Close the rear end of a small steam boiler. The front end is a separate plate with the heaters; this end has no ports.

- The shell is a stainless 304 tube, 168 mm outside with a 2 mm wall. Datum: its rear edge.
- Steam at 8 bar and 175 °C in use; the safety valve opens at 10 bar, about 184 °C.
- A vertical steam pipe passes 83 mm behind the datum, and 20 mm of mineral wool must fit in front of it. That leaves 63 mm for this part.
- The inside sees softened water, the outside only the wool.
- 120 a year, with no money for press tools.

A flat end as thin as the shell is hopeless: 0.75 × 1.0 × 82²/2² = 1,260 MPa at 10 bar. A hemisphere would be strongest, but it stands 84 mm deep and there is 63. Between them lies a torispherical end, with a crown radius of 135 mm and a knuckle of 26 mm inside. It is 55.5 mm deep overall.

The knuckle is the worst place. Its shape factor is (3 + √(135/26))/4 = 1.32, so the stress is 1.0 × 135 × 1.32/(2 × 2) = 45 MPa, against about 130 MPa proof stress for 304 at this heat. That leaves room for some thinning.

It is spun from 2 mm sheet over a mandrel, a far cheaper tool than a pressing die. A straight skirt of 12 mm matches the shell's diameter and wall, so the joint is a plain butt weld, away from the knuckle.

The model, in build123d:

```python
"""Boiler dome. Spun, and butt welded to the shell. Drawn upright: z = 0 is the shell's rear edge, and z points to the rear"""

from build123d import *

BOILER_D = 168
BOILER_T = 2
DOME_KNUCKLE = 26
DOME_SKIRT = 12
DOME_CROWN = 135


def dome_line(out):
    """The torispherical end, that far outside the boiler's inner face: skirt, knuckle and crown."""
    inner, knuckle, crown = BOILER_D / 2 - BOILER_T, DOME_KNUCKLE + out, DOME_CROWN + out
    centre = Vector(inner - DOME_KNUCKLE, DOME_SKIRT)
    pole = Vector(0, DOME_SKIRT - ((DOME_CROWN - DOME_KNUCKLE) ** 2 - centre.X ** 2) ** 0.5)
    blend = pole + (centre - pole).normalized() * crown
    return [Line((inner + out, 0), (inner + out, DOME_SKIRT)), RadiusArc((inner + out, DOME_SKIRT), blend, -knuckle), RadiusArc(blend, pole + Vector(0, crown), -crown)]


def dome(z, inside, outside):
    with BuildSketch(Plane.XZ.shift_origin((0, 0, z))) as section:
        with BuildLine():
            a, b = dome_line(inside), dome_line(outside)
            Line(a[0] @ 0, b[0] @ 0)
            Line(a[-1] @ 1, b[-1] @ 1)
        make_face()
    revolve(section.sketch, Axis.Z)


with BuildPart() as end:
    dome(0, 0, BOILER_T)

result = end.part
```
